- Turns a robot finger's first phalanx; 600 a year. Datum: joint axis, with angles from the pad side (0°) through the fingertip's direction (90°).
- Worm: hardened steel, single right-hand start, module 0.7, pitch diameter 8.4, outside 9.8. Its axis is 13.3 mm from the joint, at 180°.
- Ratio 26:1; rated 2.2 N m at the joint.
- Travel: 90°. Closing brings the wheel's 270° side round to the worm.
- Phalanx hub: 7.1 wide with a 4.1 mm slot. It reaches 7 mm from the axis round two 2 mm pins, which sit at 5 mm radius, at 180° and 270°.
- A 4 mm shaft, pressed into the hub, passes through the middle.
- Fixed cheeks stand 8.2 mm apart. A fixed 2.5 mm pin crosses the gap between them, 6.3 mm from the axis at −42° .
- The phalanx's own hood, of 8.9 mm inner radius, fills −35° to about 65°.
- Runs in grease.

Only 90° of a full wheel would ever mesh, and the hood and the fixed pin need the rest of the space. So this is a sector with ten teeth: 6.5 pitches of travel, 1.5 spare at the open end and 2 at the closed.

Phosphor bronze runs well on a hardened worm. The blank is turned with a throat, milled to the sector, and plunge-hobbed so that the teeth wrap the worm. At 2.2 N m a tooth carries 2,200 / 9.1 = 242 N.

The rim is 6 mm wide. Inside 7.2 mm radius the wheel thins to a 4 mm web that fits the hub's slot. The two pins alone place it and carry the torque, with about 380 N on the more loaded one.

While the pin holes are reamed through hub and wheel together, a gauge pin through both bores centres the teeth. The wheel's bore is then opened to 4.2 mm, so the shaft can't fight the pins. Wheel and frame stay a pair.

CAD program (build123d, mm):

```python
"""Worm wheel. Hobbed on a bore of the size of the frame's shaft seat. A gauge pin through both centres it in its frame while the pin holes are reamed
through the two; then its bore is opened, and the two stay a pair."""

import math
from build123d import *

WHEEL_PIN_SEAT = 1.99  # reamed through a digit's wheel and both cheeks of its frame together; the thin cheeks take only a light press
MODULE, PRESSURE_ANGLE, BACKLASH = 0.7, 20, 0.03
WORM_PITCH_D = 8.4
WORM_LEAD = math.pi * MODULE
LEAD_ANGLE = math.degrees(math.atan(MODULE / WORM_PITCH_D))
WHEEL_TEETH, WHEEL_W, WHEEL_OUTER_R, WHEEL_PIN_R = 26, 6, 10.2, 5
WHEEL_R, THROAT_R = MODULE * WHEEL_TEETH / 2, WORM_PITCH_D / 2 - MODULE
THROAT_HALF = 2.1  # so far the teeth wrap the worm; their ends run straight on, and let the grease in
WORM_OFFSET = WHEEL_R + WORM_PITCH_D / 2
WEB_W, RIM_R, SECTOR = 4, 7.2, (-1.5, 8.5)  # a digit's wheel is a sector, to clear the hood and the fixed pin: from and to in pitches, from the tooth in mesh when open
WHEEL_BORE = 4.2  # a digit's wheel is placed by its two pins alone, and clears the axis shaft
HUB_R = 4.5
UP = (Align.CENTER, Align.CENTER, Align.MIN)


def polar(radius, angle, about=(0, 0)):
    return about[0] + radius * math.cos(math.radians(angle)), about[1] + radius * math.sin(math.radians(angle))


def facing(point, way):
    return Location(Plane(point, z_dir=way))


def bore(point, way, d, depth, lead=0.0, pointed=False):
    """A hole from point along way in the part being built, with a lead-in and a drill's point if asked."""
    with Locations(facing(point, way)):
        Cylinder(d / 2, depth, align=UP, mode=Mode.SUBTRACT)
        if lead:
            Cone(d / 2 + lead, d / 2, lead, align=UP, mode=Mode.SUBTRACT)
        if pointed:
            with Locations((0, 0, depth)):
                Cone(d / 2, 0, 0.3 * d, align=UP, mode=Mode.SUBTRACT)


SECTOR_FROM, SECTOR_TO = (180 + 360 * pitches / WHEEL_TEETH for pitches in SECTOR)
WHEEL_PINS = [polar(WHEEL_PIN_R, angle) for angle in (180, 270)]


def gap_root(z):
    return WORM_OFFSET - math.sqrt((WORM_PITCH_D / 2 + 1.25 * MODULE) ** 2 - z**2)


def gap_flank(r, z, side):
    """The angle from a gap's middle to its flank: the furthest that a hob of the worm's size reaches as the wheel rolls past."""
    reaches = []
    for k in range(-50, 51):
        turn = math.acos(min(gap_root(z) / r, 1)) * k / 50
        across = WORM_OFFSET - r * math.cos(turn)
        half = (WORM_LEAD / 2 + BACKLASH) / 2 - (math.hypot(across, z) - WORM_PITCH_D / 2) * math.tan(math.radians(PRESSURE_ANGLE))
        advance = side * WORM_LEAD * math.atan2(z, across) / math.tau
        reaches.append(turn + (half + advance - r * math.sin(turn)) / WHEEL_R)
    return side * math.degrees(max(reaches))


def gap_section(z):
    radii = [gap_root(z) + (WHEEL_OUTER_R + 0.1 - gap_root(z)) * part for part in (0, 0.05, 0.15, 0.3, 0.5, 0.75, 1)]
    with BuildSketch() as section:
        with BuildLine():
            flanks = [Spline(*[polar(r, gap_flank(r, z, side)) for r in radii]) for side in (-1, 1)]
            for end in (0, 1):
                Line(flanks[0] @ end, flanks[1] @ end)
        make_face()
    return Pos(0, 0, z) * section.sketch


def throated_wheel(gaps):
    """A rim that wraps the worm, with gaps so many pitches from the tooth on -X."""
    sections, beyond = [gap_section(k * THROAT_HALF / 2) for k in range(-2, 3)], WHEEL_W / 2 + 0.1 - THROAT_HALF
    twist = math.degrees(beyond * math.tan(math.radians(LEAD_ANGLE)) / WHEEL_R)
    with BuildPart() as gap:
        loft(sections)
        for side, end in ((-1, sections[0]), (1, sections[-1])):
            loft([end, Pos(0, 0, side * beyond) * Rot(0, 0, side * twist) * end])
    with BuildPart() as wheel:
        Cylinder(WHEEL_OUTER_R, WHEEL_W)
        chamfer(wheel.edges().filter_by(GeomType.CIRCLE), 0.2)
        Torus(WORM_OFFSET, THROAT_R, mode=Mode.SUBTRACT)
        with Locations(*[Rot(0, 0, 180 + 360 * pitches / WHEEL_TEETH) for pitches in gaps]):
            add(gap.part, mode=Mode.SUBTRACT)
    return wheel.part


toothed = True

with BuildPart() as wheel:
    add(throated_wheel([SECTOR[0] + k for k in range(round(SECTOR[1] - SECTOR[0]) + 1) if toothed]))
    with BuildSketch() as sector:
        Polygon((0, 0), *[polar(2 * WHEEL_OUTER_R, angle) for angle in (SECTOR_FROM, (SECTOR_FROM + SECTOR_TO) / 2, SECTOR_TO)], align=None)
        Circle(HUB_R)
        fillet([sector.vertices().sort_by_distance(polar(HUB_R, angle))[0] for angle in (SECTOR_FROM, SECTOR_TO)], 1.6)
    extrude(amount=WHEEL_W, both=True, mode=Mode.INTERSECT)
    for side in (-1, 1):
        bore((0, 0, side * WEB_W / 2), (0, 0, side), 2 * RIM_R, WHEEL_W)
    Hole(WHEEL_BORE / 2)
    with Locations(*WHEEL_PINS):
        Hole(WHEEL_PIN_SEAT / 2)

result = wheel.part
```
